Behind the mast of a spraying helicopter, the electronics need a floor between two side plates that stand 140 mm apart. Measured aft from the mast, it rests on 12 mm square bars at 150 and 320 mm, each with M4 threads on the middle line and 38 mm either side of it. It carries a power board (holes 100 × 86 mm apart, centred at 292), a flight controller of 52 × 84 mm at 184 and a receiver of 28 × 60 mm at 378. A rain hood is screwed down at 150 on the middle line and at 357.5, 20 mm to each side. A post for the outer skin stands at 150, 15 mm to the right, and is screwed from under the bar. Three cable looms must be tied down near the edges. Everything on it weighs under 0.5 kg, and landings reach 3 g. Yearly need: 300.

With 15 N at most to carry, this is a question of holes, not strength. A flat plate of 2.5 mm 6061, cut by laser and anodised, does it without a bend.

It runs from 141 to 400 mm aft and is 136 mm wide, which leaves 2 mm to each side plate. The front bar lies under the hood's front lug and the skin's post, so plain 4.5 mm holes let those screws through. The hood's two rear lugs have no bar beneath them, so there the plate gets 5.4 mm holes for clinch nuts.

The board stands on spacers in four 3.4 mm holes. Under it a window of 60 × 70 mm takes out 28 g. Each loom has a pair of slots with a bridge between them, so a cable tie holds it without a separate clip.

The part in build123d (millimetres):

```python
"""Avionics deck."""

from build123d import *

CUT = Mode.SUBTRACT
POST_Y = 15
SPINE_POST = (150, POST_Y)
CLEAR, CLINCH_D = {3: 3.4, 4: 4.5, 5: 5.5, 6: 6.6}, 5.4
TRAY_T = 2.5
TRAY_SCREW_Y = 38
AVIONICS_BARS = (SPINE_POST[0], 320)
BOARD_X = 292
BOARD_HOLES = [(x, y) for x in (-50, 50) for y in (-43, 43)]
DECK_TIES = {"left": (222, -58, 0), "right": (222, 58, 0), "tail": (374, -52, 0)}
HOOD_LUGS = [(AVIONICS_BARS[0], 0), (357.5, -20), (357.5, 20)]


def polygon(corners):
    """A face from corners (u, v) or (u, v, radius)."""
    face = Face(Wire.make_polygon([c[:2] for c in corners]))
    face = face if face.normal_at().Z > 0 else Face(Wire.make_polygon([c[:2] for c in corners[::-1]]))
    for u, v, radius in (c for c in corners if len(c) > 2):
        face = face.fillet_2d(radius, [face.vertices().sort_by_distance((u, v, 0))[0]])
    return face


def outline(corners, mode=Mode.ADD):
    add(polygon(corners), mode=mode)


def mirrored(corners):
    """Corners on one side of the u axis, and back along the other."""
    return [*corners, *((u, -v, *r) for u, v, *r in corners[::-1])]


def pierce(points, d):
    """Round holes in a sketch."""
    add([Face(Wire.make_circle(d / 2, Plane((u, v, 0)))) for u, v in points], mode=CUT)


def tie_slots(places):
    """Two slots with a bridge between them, for a cable tie."""
    with Locations(*(Pos(u, v) * Rot(0, 0, turn) for u, v, turn in places)):
        with Locations((0, -5.5), (0, 5.5)):
            SlotOverall(7, 3.2, mode=CUT)


def tray_screws(stations):
    return [(x, side * TRAY_SCREW_Y) for x in stations for side in (-1, 1)]


with BuildPart() as deck:
    with BuildSketch():
        outline(mirrored([(141, 68, 5), (400, 68, 20)]))
        pierce([*tray_screws(AVIONICS_BARS), HOOD_LUGS[0], SPINE_POST], CLEAR[4])
        pierce(HOOD_LUGS[1:], CLINCH_D)
        pierce([(BOARD_X + x, y) for x, y in BOARD_HOLES], CLEAR[3])
        with Locations((BOARD_X - 14, 0)):
            RectangleRounded(60, 70, 10, mode=CUT)
        tie_slots(DECK_TIES.values())
    extrude(amount=TRAY_T)

result = deck.part
```
